An encoder rides on the end of a motor's shaft, and its body must not turn, yet has to follow 0.05 mm of run-out without loading its small bearings; this part ties it to the motor's shield. Taking the shield's seat as datum, there are M3 threads at (±32, ±6) mm in it and a recess 58 mm wide and 10 deep inside them, into which a 24 mm shaft stub rises to 4 mm below the seat. The encoder's two flats are 51 mm apart, measured square to the line between the shield's screw pairs, with two M3 threads in each, 12 mm apart and 6 mm above the seat. We want under 100 N/mm across and along the shaft and at least 350 N m per radian against turning, in 1,500 pieces a year.

Thin leaves bend easily one way and are stiff in their own plane, so I use two pairs at right angles on a floating frame. One pair has feet on the shield, the other lies on the encoder's flats. Whichever way the shaft runs out, one pair yields, while both resist turning.

It is one piece of hard 301 strip, 0.3 mm thick, laser cut and folded; separate leaves would bring joints that can slip. The inside bend radius is 1.2 mm, four times the thickness, so the hard strip doesn't crack.

The frame hangs 9 mm below the seat, 1 mm clear of the recess's floor, which gives the leaves their free length without making the motor longer. Its 32 mm hole clears the shaft stub by 4 mm. The leaves are 20 mm wide and take two screws each. Both stiffnesses are to be measured.

The part in FreeCAD (millimetres):

```python
"""Encoder coupling. Two pairs of leaves stand at right angles on a floating frame: one pair has feet on the shield, the other lies on the encoder's flats.
It is meant to give across the shaft and along it with under 100 N/mm, and to resist turning with at least 350 N m a radian; both are still to be measured.
z = 0 is the frame's underside, 9 mm below the shield's seat, and z points to the encoder."""

import math
import FreeCAD as App
import Part
from FreeCAD import Vector

CLEARANCE = {2.5: 2.9, 3: 3.4, 4: 4.5, 5: 5.5, 8: 9}  # ISO 273, medium
BODY_X = 430
BOSS_TOP = 18
ENCODER_FLATS = 51
ENCODER_TAP_AT = 4
COUPLING_T, COUPLING_R, COUPLING_BORE, COUPLING_DROP = 0.3, 1.2, 32, 9  # its frame floats so far down in the shield's recess
LEAF_W, LEAF_END, LEAF_CORNER, LEAF_SCREW_SPAN, LEAF_FOOT_AT = 20, 3.5, 3, 12, 32
SMALL_SCREW = 3
COUPLING_X, ENCODER_X = BODY_X + BOSS_TOP - COUPLING_DROP, BODY_X + BOSS_TOP + 2


def corners(a, b):
    return [(a, b), (-a, b), (-a, -b), (a, -b)]


def at_level(z, spots):
    return [Vector(x, y, z) for x, y in spots]


COUPLING_FEET = corners(LEAF_FOOT_AT, LEAF_SCREW_SPAN / 2)
LEAF_SCREWS = [LEAF_SCREW_SPAN / 2, -LEAF_SCREW_SPAN / 2]


def coupling_frame():
    """The coupling's flat middle, out to where its four bends begin."""
    edge, half = ENCODER_FLATS / 2 - COUPLING_R, LEAF_W / 2
    c = half + COUPLING_R
    spots = [(edge, -c), (edge, c), (c, edge), (-c, edge), (-edge, c), (-edge, -c), (-c, -edge), (c, -edge)]
    points = at_level(0, spots)
    plate = Part.Face(Part.makePolygon(points + points[:1])).extrude(Vector(0, 0, COUPLING_T))
    return plate.cut(Part.makeCylinder(COUPLING_BORE / 2, COUPLING_T + 2, Vector(0, 0, -1)))


def coupling_leaf(outline):
    """A leaf towards +x, from its outline in x and z with the radius of each square corner."""
    points = [Vector(x, -LEAF_W / 2, z) for x, z, r in outline]
    bends = []
    for i, (x, z, r) in enumerate(outline):
        p = points[i]
        back = (points[i - 1] - p).normalize()
        ahead = (points[(i + 1) % len(points)] - p).normalize()
        middle = p + (back + ahead) * (r * (1 - math.sqrt(0.5)))
        bends.append((p + back * r, middle, p + ahead * r))
    edges = []
    for i, (start, middle, end) in enumerate(bends):
        edges.append(Part.LineSegment(bends[i - 1][2], start).toShape())
        if outline[i][2]:
            edges.append(Part.Arc(start, middle, end).toShape())
    return Part.Face(Part.Wire(edges)).extrude(Vector(0, LEAF_W, 0))


t, lift = COUPLING_T, ENCODER_X - COUPLING_X
foot_end, leaf_end = LEAF_FOOT_AT + LEAF_END, lift + ENCODER_TAP_AT + LEAF_END
start, inner, outer = COUPLING_BORE / 2 + LEAF_END, ENCODER_FLATS / 2, ENCODER_FLATS / 2 + t

foot_leaf = coupling_leaf([
    (start, 0, 0),
    (outer, 0, COUPLING_R + t),
    (outer, COUPLING_DROP, COUPLING_R),
    (foot_end, COUPLING_DROP, 0),
    (foot_end, COUPLING_DROP + t, 0),
    (inner, COUPLING_DROP + t, COUPLING_R + t),
    (inner, t, COUPLING_R),
    (start, t, 0),
])
encoder_leaf = coupling_leaf([
    (start, 0, 0),
    (outer, 0, COUPLING_R + t),
    (outer, leaf_end, 0),
    (inner, leaf_end, 0),
    (inner, t, COUPLING_R),
    (start, t, 0),
])

leaves = []
for angle in (0, 180):
    leaves.append(foot_leaf.rotated(Vector(0, 0, 0), Vector(0, 0, 1), angle))
    leaves.append(encoder_leaf.rotated(Vector(0, 0, 0), Vector(0, 0, 1), angle + 90))
coupling = coupling_frame().multiFuse(leaves).removeSplitter()

coupling = coupling.makeFillet(LEAF_CORNER, [
    e for e in coupling.Edges
    if abs(e.Length - t) < 0.01 and max(abs(e.CenterOfMass.x) - foot_end, e.CenterOfMass.z - leaf_end) > -0.01
])

holes = [Part.makeCylinder(CLEARANCE[SMALL_SCREW] / 2, t + 2, p) for p in at_level(COUPLING_DROP - 1, COUPLING_FEET)]
for x in LEAF_SCREWS:
    # each runs through both of the encoder's leaves
    holes.append(Part.makeCylinder(CLEARANCE[SMALL_SCREW] / 2, 2 * outer + 2, Vector(x, -outer - 1, lift + ENCODER_TAP_AT), Vector(0, 1, 0)))

result = coupling.cut(holes)
Part.show(result)
```
